- Carries nitrogen with moist hydrogen fluoride down from a removable manifold into one corner of an etch tank, and guides a sliding stopper.
- Datum: upper face of the tank's top, a 1.5 mm 316L sheet.
- Lower end: a 6.45 mm counterbore, 0.7 mm deep, round a 4.5 mm port. This joint is permanent and gas-tight, and is reached from below.
- Upper end: a finger-tight coupling for 6.35 mm tube. Its 6.6 mm socket ends in a shoulder at 234.5 mm, with a 4.6 mm bore beyond. A 6.07 x 1.78 mm O-ring seals at 228 mm. The socket may sit 0.5 mm off line.
- Stopper: 6.5 mm bore, same O-ring in a 9.2 mm groove. It goes on from above and must seal anywhere up to 219 mm.
- Loads: 5 l/min, 0.35 bar; 3.4 N downward from the supply hose.
- 15 to 60 °C; rinsed and dried after use.
- 160 a year.

The two O-rings decide most of this part: they need one smooth, straight 6.35 mm diameter from tank to coupling.

- **Stock:** 316L tube with a 0.9 mm wall welds to the 316L top. Its 4.55 mm bore nearly matches the 4.5 and 4.6 mm passages at its ends. Liquid acid attacks this steel, so drying matters.
- **Process:** sawn, faced and tapered on a lathe, then electropolished.
- **Length:** 234.5 + 0.7 = 235.2 mm, from counterbore floor to coupling shoulder.
- **Foot:** square, so it sits flat in the counterbore, where it is fused round the bore from below.
- **Tip:** tapers to 5.5 mm over 1.2 mm. The stopper's groove closes its ring to about 9.2 - 2 x 1.78 = 5.6 mm, which a plain 6.35 mm end would catch. The taper stays above the coupling's ring.
- **Misalignment:** springing the tip 0.5 mm takes 3 x 193,000 x 58.8 x 0.5 / 234.5³ = 1.32 N. That puts 1.32 x 234.5 / 18.5 = 17 MPa in the plain tube; the weld at its foot is weaker and needs a load test.

CAD program (build123d, mm):

```python
"""Drop tube, upright, with its foot at z = 0: 0.7 mm below the upper face of the tank's top.

TOP_Z, NUT_Z, BODY_Z and DROP_Z count from the floor that the tank stands on, 14.2 mm below that face.
"""

from build123d import *

TANK_H = 12.7
FOOT_H = 1.5
TOP_Z = FOOT_H + TANK_H
CUP_DEPTH = 0.7
TUBE_D = 6.35
TUBE_WALL = 0.9
TUBE_BORE = TUBE_D - 2 * TUBE_WALL
LEAD_D, LEAD_L = 5.5, 1.2  # 20 degree lead-in for the O-rings
NUT_Z = 233.5
NUT_FLOOR = 2.5
SOCKET_L = 9.5
FLANGE_L = 3
TAKE_UP = 0.2  # travel left in the coupling's nut for tightening it
BODY_Z = NUT_Z + NUT_FLOOR + FLANGE_L + TAKE_UP
DROP_Z = TOP_Z - CUP_DEPTH
DROP_L = BODY_Z + SOCKET_L - DROP_Z


def section(*points):
    """Half section of a round piece, from (diameter, z) corners."""
    with BuildSketch(Plane.XZ) as sketch:
        with BuildLine():
            Polyline([(d / 2, z) for d, z in points], close=True)
        make_face()
    return sketch.sketch


with BuildPart() as tube:
    revolve(section((TUBE_BORE, 0), (TUBE_D, 0), (TUBE_D, DROP_L - LEAD_L), (LEAD_D, DROP_L), (TUBE_BORE, DROP_L)))

result = tube.part
```
